We need a removable cover over the avionics of a survey drone, 60 a year. Take x from the centre plane, y aft from the wing's leading edge and z from the ground.

The opening is cut level at z = 394 mm and runs from y = -16 to 186. The cover continues the pod's oval: half width 114 and top 429 at y = 30, 106 and 416 at y = 130, with the widest line near z = 300. The pod's wall is 1.1 mm. Its rim has M3 threads facing up at z = 394, at (±70, 0) and (±54, 150).

A satellite receiver, 50 mm across and 13 high, hangs under the cover at (0, 136), its top at z = 406. It must see the sky through the cover. Suction in flight is about 10 N. Nothing may stand out into the air stream.

The receiver settles the material: a carbon or metal cover would screen it, while nylon lets the signal through. I sinter the hatch in PA12 and paint it. It prints standing on end, like the pod it has to match.

The wall stays at 1.1 mm. A rim 1.5 mm thick, reaching 7 mm in from the outside, keeps the edge straight between screws and lies on the pod's own rim. Front and rear edges stand back 0.5 mm, so paint and print tolerance don't jam it.

Four lugs of 11 mm reach down to the threads. Each M3 button head sits in a 6.6 mm well on a 3 mm floor, below the surface. Ten newtons over four screws is nothing; they are there to hold the long edges down. Under the roof a flat pad, 25 mm across, gives the receiver a level face at z = 406 for foam tape.

The model, in build123d:

```python
"""Top hatch."""

import math
from bisect import bisect
from functools import cache
from itertools import accumulate
from build123d import *

SEAM_GAP = 0.5
CLEAR = {2: 2.4, 3: 3.4, 4: 4.5, 5: 5.5}  # ISO 273 clearance holes
CHORD_Z = 347
WING_ROOT = (165, 0, 285, 40)
CAMBER = 0.02
TRAILING_EDGE = 1.2
ROOM_BACK = 0.88
SPAR_Y, SPAR_Z, TWIST_Y = 72, 352, 190
SOCKET_BORE = 25
TWIST_D = 10
FILLET = ((*WING_ROOT, 0, 0), (148, -1, 287, 42, 0.7, 0.04), (132, -5, 294, 48, 2.5, 0.09), (119, -12, 305, 58, 5, 0.13),
          (106, -23, 320, 73, 8, 0.16), (88, -32, 335, 88, 10, 0.17), (66, -36, 342, 94, 10, 0.15))
FILLET_WALL, ROOT_WALL = 1.4, 3
POD = ((-414, 45, 273, 333, 2.2, 2.2, 294), (-350, 70, 259, 372, 2.2, 2.3, 297), (-300, 86, 244, 393, 2.3, 2.3, 298), (-230, 103, 226, 411, 2.3, 2.4, 298),
       (-150, 113, 209, 423, 2.3, 2.4, 298), (-60, 116, 197, 430, 2.3, 2.4, 298), (30, 114, 199, 429, 2.3, 2.4, 299), (130, 106, 206, 416, 2.3, 2.4, 302),
       (230, 88, 227, 399, 2.3, 2.4, 310), (330, 60, 264, 381, 2.2, 2.2, 323), (420, 34, 302, 366, 2, 2, 334), (480, 20, 319, 359, 2, 2, 339))
POD_WALL, NOSE_DOME = 1.1, 22
NOSE_SEAM = -44
CONE_SEAM = 330
LEDGE_WIDTH, LEDGE_T = 7, 1.5
CENTRE_FLANGES = (((-34, -24), (190, 300)), ((-14, 94), (190, 300)), ((178.5, 320), (190, 300)), ((-34, -16.5), (300, 440)), ((186.5, 320), (300, 440)))
TOP_HATCH = (394, -16, 186, 1, ((-70, 0), (70, 0), (-54, 150), (54, 150)))
PAYLOAD_HATCH = (228, 104, 178, -1, ((-54, 140), (54, 140)))
LUG_D, LUG_HIGH, HATCH_FLOOR = 11, 7, 3
WINDOW_D, WINDOW_T, WINDOW_Z = 52, 2, 215
REAR_FRAME = (211, 6)
BOOM_FRAME = (328, 6)
CAMERA_Y = 140
GNSS = (50, 13)
GNSS_AT = (0, 136, 406)


def block(x, y, z):
    return Solid.make_box(x[1] - x[0], y[1] - y[0], z[1] - z[0], Plane((x[0], y[0], z[0])))


def rod(d, a, b):
    a, b = Vector(a), Vector(b)
    return Solid.make_cylinder(d / 2, (b - a).length, Plane(a, z_dir=b - a))


def slab(x=(-2000, 2000), y=(-2000, 2000), z=(-1000, 1000)):
    return block(x, y, z)


def oval(y, half, z0, z1, above, below, mid):
    """A section across Y, widest at height mid; above and below say how full it is (2: an ellipse)."""
    edges = []
    for high, power in ((z1 - mid, above), (z0 - mid, below)):
        turns = [k * math.pi / 400 for k in range(401)]
        rise = [math.sin(t) ** (2 / power) if 0 < k < 400 else 0 for k, t in enumerate(turns)]
        fine = [Vector(half * math.copysign(abs(math.cos(t)) ** (2 / power), math.cos(t)), y, mid + high * r) for t, r in zip(turns, rise)]
        run = [0, *accumulate((b - a).length for a, b in zip(fine, fine[1:]))]
        spots = [(bisect(run, s := run[-1] * k / 14) - 1, s) for k in range(1, 14)]
        points = [fine[0], *(fine[i] + (fine[i + 1] - fine[i]) * ((s - run[i]) / (run[i + 1] - run[i])) for i, s in spots), fine[-1]]
        ways = [Vector(0, 0, math.copysign(run[-1] / 14, way * high)) for way in (1, -1)]
        edges.append(Edge.make_spline(points, ways, parameters=list(range(15)), scale=False))
    return Wire(edges)


def faired(rows, count):
    """Rows at even steps, on curves that pass through the given ones and never overshoot them."""
    steps = [math.hypot(b[0] - a[0], max(abs(v - u) for u, v in zip(a[1:4], b[1:4]))) for a, b in zip(rows, rows[1:])]
    rates = [[(v - u) / h for u, v in zip(a, b)] for a, b, h in zip(rows, rows[1:], steps)]
    slopes = [rates[0], *([2 * p * q / (p + q) if p * q > 0 else 0 for p, q in zip(a, b)] for a, b in zip(rates, rates[1:])), rates[-1]]
    out = []
    for i in range(count):
        s, k = i * sum(steps) / (count - 1), 0
        while k < len(steps) - 1 and s > steps[k]:
            s, k = s - steps[k], k + 1
        t, h = s / steps[k], steps[k]
        out.append(tuple((1 + 2 * t) * (1 - t) ** 2 * a + t * (1 - t) ** 2 * h * p + t * t * (3 - 2 * t) * b + t * t * (t - 1) * h * q
                         for a, b, p, q in zip(rows[k], rows[k + 1], slopes[k], slopes[k + 1])))
    return out


@cache
def hull(rows, wall=0.0, nose=0, count=16):
    """A smooth body along Y through rows of oval(); with wall, the room inside it. nose: the depth of a dome that closes the front."""
    near = [(rows[max(k - 1, 0)], rows[min(k + 1, len(rows) - 1)]) for k in range(len(rows))]
    rows = [(r[0], *(r[i] + way * wall * math.hypot(1, (b[i] - a[i]) / (b[0] - a[0])) for i, way in ((1, -1), (2, 1), (3, -1))), *r[4:]) for r, (a, b) in zip(rows, near)]
    past = 1 if wall else 0
    rows[-1] = (rows[-1][0] + past, *rows[-1][1:])
    y, half, z0, z1, above, below, mid = rows[0]
    front = [(y + wall + (nose - wall) * (1 - math.sqrt(1 - f * f)) / 0.4, half * f / 0.8, mid + (z0 - mid) * f / 0.8, mid + (z1 - mid) * f / 0.8, above, below, mid)
             for f in (0.06, 0.2, 0.35, 0.5, 0.65, 0.8)] if nose else [(y - past, *rows[0][1:])]
    return Solid.make_loft([oval(*r) for r in faired(front + rows[1:], count)])


def foil_point(u, side, chord, thick, camber):
    """Height of a NACA four-digit section's upper (1) or lower (-1) face at the share u of its chord."""
    half = 5 * thick * (0.2969 * math.sqrt(u) - 0.126 * u - 0.3516 * u ** 2 + 0.2843 * u ** 3 - 0.1036 * u ** 4)
    line = camber * chord * (1 - ((u - 0.4) / (0.4 if u < 0.4 else 0.6)) ** 2)
    return line + side * (half + u * TRAILING_EDGE / 2)


def foil(x, lead, chord, thick, z, camber, wall=0.0, slant=0.0, back=None):
    """A wing section across X; with wall, the room inside it, which ends at the share back of the chord."""
    back = back or (ROOM_BACK if wall else 1)
    points = []
    for k in range(-14, 15):
        spot = lambda s: Vector(0, (u := back * (1 - math.cos(s * math.pi / 28))) * chord, foil_point(min(u, 1), -1 if s < 0 else 1, chord, thick, camber))
        along = (spot(min(k + 0.01, 14)) - spot(max(k - 0.01, -14))).normalized()
        p = spot(k) + Vector(0, along.Z, -along.Y) * wall
        points.append(Vector(x - slant * p.Y, lead + p.Y, z + p.Z))
    return Wire([Edge.make_spline(points, parameters=list(range(29))), Edge.make_line(points[-1], points[0])])


def pod(wall=0.0):
    return hull(POD, wall, NOSE_DOME, 40)


def hatch_zone(hatch, grow=0.0, sink=0.0):
    z, front, rear, way, _ = hatch
    return slab((-200, 200), (front - grow, rear + grow), sorted((z - way * sink, z + way * 200)))


def hatch_rim(hatch):
    """The band round a hatch's parting, from which its ledge and the pod's are cut."""
    return hatch_zone(hatch, LEDGE_T, LEDGE_T) - hatch_zone(hatch, -LEDGE_T - SEAM_GAP, -LEDGE_T)


def hatch_lugs(hatch):
    z, _, _, way, screws = hatch
    return [rod(LUG_D, (x, y, z - way * LUG_HIGH), (x, y, z + way * 60)) + block(sorted((x, 3 * x)), (y - 2, y + 2), sorted((z - way * (LUG_HIGH - 1), z + way))) for x, y in screws]


def hatch_holes(hatch):
    z, _, _, way, screws = hatch
    return [rod(d, (x, y, z + way * low), (x, y, z + way * 70)) for x, y in screws for d, low in ((CLEAR[3], -1), (6.6, HATCH_FLOOR))]


def flanges(stretches):
    return [block((-LEDGE_T, LEDGE_T), y, z) for y, z in stretches]


def fillet_body(wall=0.0):
    rows = [(x - ROOT_WALL * (bool(wall) and not k), *rest) for k, (x, *rest) in enumerate(FILLET)]
    return Solid.make_loft([foil(x - 2 * (bool(wall) and k == len(rows) - 1), lead, chord, thick, CHORD_Z - drop, CAMBER, wall, slant) for k, (x, lead, chord, thick, drop, slant) in enumerate(rows)])


@cache
def centre_whole():
    """Centre shells, top hatch and payload hatch before they are parted."""
    root = WING_ROOT[0]
    rings = [slab((-200, 200), (y, y + t), (100, 500)) for y, t in ((REAR_FRAME[0], LEDGE_T), (BOOM_FRAME[0], 3))]  # lands for the two frames
    ledges = hatch_rim(TOP_HATCH).fuse(hatch_rim(PAYLOAD_HATCH), *rings, *flanges(CENTRE_FLANGES)) - pod(LEDGE_WIDTH)
    with BuildPart() as room:
        add(pod(POD_WALL), clean=False)
        add(ledges, mode=Mode.SUBTRACT, clean=False)
        add([*hatch_lugs(TOP_HATCH), *hatch_lugs(PAYLOAD_HATCH), rod(WINDOW_D + 6, (0, CAMERA_Y, 190), (0, CAMERA_Y, WINDOW_Z + WINDOW_T)),
             rod(GNSS[0] / 2, GNSS_AT, Vector(GNSS_AT) + (0, 0, 20))], mode=Mode.SUBTRACT, clean=False)
    with BuildPart() as wing_room:
        add(fillet_body(FILLET_WALL), clean=False)
        for y, d, x in ((SPAR_Y, SOCKET_BORE + 5, 114), (TWIST_Y, TWIST_D + 4, 104)):  # sleeves on webs for the two tubes
            add(rod(d, (x, y, SPAR_Z), (root, y, SPAR_Z)) + slab((x + 1, root), (y - 1, y + 1), (280, 420)), mode=Mode.SUBTRACT, clean=False)
    with BuildPart() as whole:
        add(pod() & slab(y=(NOSE_SEAM, CONE_SEAM)), clean=False)
        add([outside := fillet_body(), outside.mirror(Plane.YZ)], clean=False)
        add(room.part, mode=Mode.SUBTRACT, clean=False)
        add([wing_room.part, wing_room.part.mirror(Plane.YZ)], mode=Mode.SUBTRACT, clean=False)
    return whole.part


with BuildPart() as hatch:
    add(centre_whole() & hatch_zone(TOP_HATCH, -SEAM_GAP), clean=False)
    add(hatch_holes(TOP_HATCH), mode=Mode.SUBTRACT, clean=False)

result = hatch.part
```
